This part joins a crawler's wheel motor to its output bearing and encloses the strain wave reducer between them. Heights run from the motor shield's face toward the wheel.

- Motor shield: 162 mm across, with a pilot 137 mm in diameter and 7 mm high carrying an O-ring, and twelve M5 threads on a 152 mm circle.
- Reducer's fixed ring: 135 mm across, 17 mm wide, wheel-side face at 33.4 mm; twelve M6 screws on a 120 mm circle enter from the motor side.
- Reducer's turning cup: up to 101.6 mm across, reaching to 62 mm.
- Output bearing: outer ring 100 x 13 mm, starting at 68 mm; its inner ring, up to 84.1 mm across, turns with the cup.
- Seal cover: 124 mm across, face at 88 mm, eight M5 screws on a 113 mm circle; its 100 mm spigot clamps the bearing ring.
- Loads: 400 N·m peak torque, 2 kN radial, 280 N·m tilting.
- Grease inside, sea spray outside.
- 48 a year.

Every interface is round and on one axis, so I turn the housing from hollow 6061-T6 bar, from both ends, then drill and tap it, and have it anodised against the sea spray.

The bearing sits in a 100 mm bore against a 5 mm lip at 68 mm, whose 92 mm bore clears the turning inner ring. The housing ends at 87.5 mm, 0.5 mm short of the cover's face, so the cover's screws load the bearing ring and not the housing. Both ends have lead-ins for O-rings.

The reducer's ring seats at 33.4 mm and is centred over its last 8.5 mm. Behind it a 103.5 mm bore clears the cup.

The outside steps down as the inside allows. It is 143 mm over the reducer's ring, leaving a 3 mm wall at the 137 mm bore. The 132 mm step runs on to 54 mm because the M6 holes reach 51.4 mm; their outer edges lie at a radius of 63 mm and would break through the 124 mm nose.

At 400 N·m the twelve flange screws share 400 / 0.076 = 5.3 kN.

The model, in CadQuery:

```python
"""Bearing housing. z = 0 is the motor shield's face, and z rises toward the wheel. The sizes named _AT and the ends in HOUSING_STEPS count from the crawler's middle."""

import cadquery as cq

PITCH = {3: 0.5, 4: 0.7, 5: 0.8, 6: 1, 8: 1.25, 10: 1.5, 12: 1.75, 16: 2}  # ISO metric coarse
CLEAR = {3: 3.4, 4: 4.5, 5: 5.5, 6: 6.6, 8: 9, 10: 11, 12: 13.5, 16: 17.5}  # ISO 273 medium
EDGE = 0.5  # lead-in on turned edges
CLAMP_GAP = 0.5
BLOCK_W = 100
SPIGOT_L = 7
MOTOR_AT = BLOCK_W / 2
MOTOR_L = 96
SHIELD_AT = MOTOR_AT + MOTOR_L
SHIELD_T = 8
SHIELD_RING = 137
HOUSING_AT, HOUSING_FLANGE, HOUSING_FLANGE_T, HOUSING_PCD, HOUSING_SCREWS = SHIELD_AT + SHIELD_T, 162, 8, 152, 12
HOUSING_STEPS, HOUSING_NOSE, CUP_ROOM = ((143, 191), (132, 208)), 124, 103.5  # outside diameter and where it ends
SPLINE_D, SPLINE_W, SPLINE_PCD, SPLINE_SCREWS, SPLINE_AT = 135, 17, 120, 12, 187.4  # strain wave cup set, size 40
FLEX_AT = 216
BEARING_CAP_T = 5
SHIM = (70.1, 80, 1)  # bore, outside and thickness of the shim on the motor side of the bearing's inner ring
OUTPUT_D = 100
OUTPUT_W = 13
OUTPUT_AT, OUTPUT_SHOULDERS = FLEX_AT + BEARING_CAP_T + SHIM[2], (78, 92)
SEAL_COVER_AT = OUTPUT_AT + OUTPUT_W + SPIGOT_L
SEAL_COVER_PCD = 113
SEAL_COVER_SCREWS = 8


def drilled(pcd, count, z, way, d, depth):
    """Drills on a bolt circle, from a face at z, that go up (1) or down (-1)."""
    return cq.Workplane("XY", origin=(0, 0, z)).polarArray(pcd / 2, 0, 360, count).circle(d / 2).extrude(way * depth)


def tapped(pcd, count, z, way, d, depth):
    """Blind threads, drilled three pitches deeper."""
    core = drilled(pcd, count, z, way, d - PITCH[d], depth + 3 * PITCH[d])
    return drilled(pcd, count, z, way, d, depth).union(core)


def mouth(d, face, way):
    """Section points of the lead-in that an O-ring passes into a bore, from a face that looks up (1) or down (-1)."""
    return [(d + 1.2, face), (d, face - way * 1.6)]


HOUSING_L = SEAL_COVER_AT - CLAMP_GAP - HOUSING_AT

seat, bearing, cup = SPLINE_AT - HOUSING_AT, OUTPUT_AT - HOUSING_AT, FLEX_AT + 1 - HOUSING_AT
(skirt, a), (waist, b) = [(d, z - HOUSING_AT) for d, z in HOUSING_STEPS]
shoulder = OUTPUT_SHOULDERS[1]

# half the section, from (diameter, z) points
section = [
    (HOUSING_FLANGE - 2 * EDGE, 0), (HOUSING_FLANGE, EDGE),
    (HOUSING_FLANGE, HOUSING_FLANGE_T - EDGE), (HOUSING_FLANGE - 2 * EDGE, HOUSING_FLANGE_T),
    (skirt, HOUSING_FLANGE_T), (skirt, a - EDGE), (skirt - 2 * EDGE, a),
    (waist, a), (waist, b - EDGE), (waist - 2 * EDGE, b),
    (HOUSING_NOSE, b), (HOUSING_NOSE, HOUSING_L - EDGE), (HOUSING_NOSE - 2 * EDGE, HOUSING_L),
    *mouth(OUTPUT_D, HOUSING_L, 1), (OUTPUT_D, bearing),
    (shoulder + 2 * EDGE, bearing), (shoulder, bearing - EDGE),
    (shoulder, cup + EDGE), (shoulder + 2 * EDGE, cup),
    (CUP_ROOM, cup), (CUP_ROOM, seat + EDGE), (CUP_ROOM + 2 * EDGE, seat),
    (SPLINE_D, seat), (SPLINE_D, seat - SPLINE_W / 2), (SHIELD_RING, seat - SPLINE_W / 2 - 2),
    *mouth(SHIELD_RING, 0, -1)[::-1],
]

housing = (
    cq.Workplane("XZ")
    .polyline([(d / 2, z) for d, z in section])
    .close()
    .revolve(360, (0, 0, 0), (0, 1, 0))
    .cut(drilled(HOUSING_PCD, HOUSING_SCREWS, HOUSING_FLANGE_T, -1, CLEAR[5], HOUSING_FLANGE_T))
    .cut(tapped(SPLINE_PCD, SPLINE_SCREWS, seat, 1, 6, 15))
    .cut(tapped(SEAL_COVER_PCD, SEAL_COVER_SCREWS, HOUSING_L, -1, 5, 15))
)

result = housing
```
